- Holds one end of a sheet-metal control panel box on a welded frame. 80 a year.
- This end has two M6 weld studs, 7.5 mm across at the foot, 110 mm apart, one above the other. Datum: the point midway between them.
- To one side, 14 mm from the studs, begins the flat, open end of a frame tube, 100 wide and 200 high with 5 mm walls, centred on the datum's height.
- To the other side, 14 mm from the studs, is the box's wall. It turns into the flange that carries the studs with a bend of 2 mm inside radius, on the side toward the tube.
- The box must be set to an opening in the outer cover: 3.5 mm either way sideways, 0.7 mm up or down.
- The flange nuts are 14.2 mm across and must clear the tube.
- Load: 100 N from someone pushing on the panel.

The studs fall beside the tube, not on it, so a flat plate has to bridge from the tube's end to the box. I make it S355, 4 mm thick, laser-cut to 37 × 160 mm and welded to the tube. It overlaps the tube by 15 mm, 5 mm of it on the tube's wall and the rest over the open mouth, and stops 6 mm short of the box's wall.

Two slots, 9 mm wide and open toward the box, do the adjusting. A stud's 7.5 mm foot can move 3.7 mm toward the tube, at least as far the other way, and 0.7 mm up or down in them. With a stud at the far end, its nut still clears the tube by over 2 mm.

The slots are open because the box's wall moves with the studs. Closed slots would want the plate's edge some 11 mm from the studs, and there it would meet the bend after 1 mm and the wall after 3 mm, short of the 3.5 mm toward the tube. So the edge lies 8 mm from the studs, where a closed slot would leave only 0.5 mm of steel, and both slots run out through it. With the box moved 3.5 mm, the edge then clears the bend by 6 - 3.5 - 2 = 0.5 mm.

Strength isn't the issue: 100 N on a 14 mm lever bends the plate with about 3 MPa. The thickness is for welding without warping and for a firm seat under the nuts.

The part in FreeCAD (millimetres):

```python
"""Recess tab. On an outrigger's end. Its slots let the recess be set to the skin's opening."""

import FreeCAD as App
import Part
from FreeCAD import Vector

RECESS_STUD = (256, 55)
COVER_HOLE = 9
COVER_SLOT = 15
RECESS_TAB = (37, 160, 4)
RECESS_TAB_EDGE = 8  # from the studs toward the recess, whose bend moves with them

length, width, thickness = RECESS_TAB
tab = Part.makeBox(length, width, thickness, Vector(-RECESS_TAB_EDGE, -width / 2, -thickness / 2))
tab = tab.makeFillet(4, [e for e in tab.Edges if e.BoundBox.ZLength > thickness / 2])

r = COVER_HOLE / 2
x_out = -COVER_SLOT  # they run out through the edge
x_end = COVER_SLOT / 2 - r
z = -thickness / 2 - 1
for y in (-RECESS_STUD[1], RECESS_STUD[1]):
    p1 = Vector(x_out, y - r, z)
    p2 = Vector(x_end, y - r, z)
    p3 = Vector(x_end, y + r, z)
    p4 = Vector(x_out, y + r, z)
    outline = Part.Wire([
        Part.LineSegment(p1, p2).toShape(),
        Part.Arc(p2, Vector(x_end + r, y, z), p3).toShape(),
        Part.LineSegment(p3, p4).toShape(),
        Part.LineSegment(p4, p1).toShape(),
    ])
    tab = tab.cut(Part.Face(outline).extrude(Vector(0, 0, thickness + 2)))

result = tab
Part.show(result)
```
